On three fingers of a motion-capture glove, something at the end of the measuring chain must hold the gloved fingertip, 17.7 mm across, and pass its grip straight to the object held. Measured from the point on the finger's axis beside the fixing screw, the fingertip ends 10.5 mm ahead, and the chain's last link is a bar 5.6 x 1.8 mm with its outer face 13.0 mm aside, ending 3.3 mm past its M1.6 hole, with a washer hub of 3.6 mm. A soft gripping pad is bonded on the palm side, the piece stays on the knit during washing, an empty one may be knocked with 10 N, and the yearly need is 600.

Grip should go from the finger through the shell to the object and not through the chain, so the shell closes round the tip and the palm side and, apart from its mouth, is open only at the back, over the nail. The opening starts 4.8 mm above the axis, which leaves a mouth of 14.5 mm in a 17.4 mm bore. The bore clasps the knit by 0.15 mm a side.

I print it in PA12, tip up. Three-sided hooks and a domed shell would need a mould with slides, which 600 a year hardly repay. The wall is 1.0 to 1.4 mm, thickest beside the link.

The hook goes over the bar from the back with 0.3 mm of play. A 0.8 mm wall shuts its front, 0.2 mm beyond the bar's end, and backs up the screw when a hard endways knock uses up that gap. Two pairs of 1 mm stitch holes near the mouth tie the shell to the knit.

CAD program (CadQuery, mm):

```python
"""Finger cap. The origin lies on the finger's axis beside the screw; x runs to the tip, y to the back of the finger and z to the link."""

import cadquery as cq

SHORT_WEB = 0.8
HEAD_T = 0.5
COLLAR_T = 0.3
MAGNET_SUNK = 0.1
AIR_GAP, CHIP_T, BOARD_T, BEDDING, COVER_T = 0.5, 0.9, 0.6, 0.1, 0.3
BAR_W = 5.6
BAR_T = 1.8
LINK_LENGTH, LINK_SCREW = 24, 13.5
CUFF_BORE = 18.2
TIP_BORE, TIP_START, TIP_DOME = 17.4, 9.5, 10
CUFF_WALL, CUFF_SWELL = 1, 0.2  # the wall grows by the swell at the pad, and by twice as much at the clip
CAP_OPENING = 0.55
TACK_D, TACK_PITCH, TACK_ASIDE = 1, 2.4, 48  # a pair of stitch holes at each side of the pad
CLIP_WALL, CLIP_BRIDGE, CLIP_PLAY, CLIP_PAD, TIP_CLIP = 0.9, 1.4, 0.3, 1.9, 7
TIP_STOP_T, TIP_PIP_D, TIP_PIP_H = 0.8, 1.2, 0.8  # a cap's clip is shut over its link's end
CUFF_HUB_D = 3.6


def head_depth(web):
    return web + COLLAR_T + HEAD_T


def ledge_depth(web):
    return head_depth(web) - MAGNET_SUNK + AIR_GAP + CHIP_T


def housing_depth(web):
    return ledge_depth(web) + BOARD_T + BEDDING


def offset_for(bore):
    """From the outer face of a link's bar to the middle of the cuff on it."""
    return bore / 2 + COVER_T + housing_depth(SHORT_WEB)


def add_clip(body, bore, length, offset_to_bar, side):
    """Gives the cuff or cap in hand the clip that hooks over its link's bar from the back, with a hole for its washer's hub."""
    back, top = BAR_W / 2 + CLIP_BRIDGE, offset_to_bar + CLIP_WALL
    outline = [(-CLIP_PAD, bore / 4), (back, bore / 4), (back, top), (-BAR_W / 2, top), (-BAR_W / 2, offset_to_bar), (BAR_W / 2, offset_to_bar),
               (BAR_W / 2, offset_to_bar - BAR_T - CLIP_PLAY), (-CLIP_PAD, offset_to_bar - BAR_T - CLIP_PLAY)]
    clip = cq.Workplane("YZ").polyline([(side * y, z) for y, z in outline]).close().extrude(length / 2, both=True)
    hub = cq.Workplane("XY", origin=(0, 0, offset_to_bar)).circle(CUFF_HUB_D / 2 + 0.1).extrude(CLIP_WALL)
    return body.union(clip).cut(hub)


def pierce_tacks(body, bore, at, side):
    """Gives the cuff or cap in hand its stitch holes: a pair at each side of the finger's pad."""
    for aside in (TACK_ASIDE, -TACK_ASIDE):
        tacks = (
            cq.Workplane("XY")
            .pushPoints([(at - TACK_PITCH / 2, 0), (at + TACK_PITCH / 2, 0)])
            .circle(TACK_D / 2)
            .extrude(bore / 2 + 2 * CUFF_WALL)
            .rotate((0, 0, 0), (1, 0, 0), side * (90 + aside))
        )
        body = body.cut(tacks)
    return body


def thimble(radius, start, end, dome):
    """A round-ended finger along x."""
    return (
        cq.Workplane("XY")
        .moveTo(start, 0)
        .lineTo(start, -radius)
        .lineTo(end - dome, -radius)
        .ellipseArc(dome, radius, 270, 360)
        .close()
        .revolve(360, (0, 0, 0), (1, 0, 0))
    )


def cap_body():
    """A cap's outside. Its origin lies under its screw."""
    wall = CUFF_WALL + CUFF_SWELL
    body = thimble(TIP_BORE / 2 + wall, TIP_START - LINK_SCREW, LINK_LENGTH - LINK_SCREW + wall, TIP_DOME + wall)
    return body.translate((0, 0, CUFF_SWELL))


offset_to_bar = offset_for(CUFF_BORE)
side = 1

start = TIP_START - LINK_SCREW
outside, inside = cap_body(), thimble(TIP_BORE / 2, start - 1, LINK_LENGTH - LINK_SCREW, TIP_DOME)

kept = cq.Workplane("XZ", origin=(0, side * CAP_OPENING * TIP_BORE / 2, 0)).rect(60, 60).extrude(side * 30)
cap = add_clip(outside.intersect(kept), TIP_BORE, TIP_CLIP, offset_to_bar, side)

stop_plane = cq.Workplane("YZ", origin=(TIP_CLIP / 2, side * CLIP_BRIDGE / 2, offset_to_bar - BAR_T / 2))
stop = stop_plane.rect(BAR_W + CLIP_BRIDGE, BAR_T + 2 * CLIP_WALL).extrude(TIP_STOP_T)
pip = stop_plane.circle(TIP_PIP_D / 2).extrude(TIP_STOP_T + TIP_PIP_H)
cap = cap.union(stop).union(pip).cut(inside)

result = pierce_tacks(cap, TIP_BORE, start + TACK_PITCH, side)
```
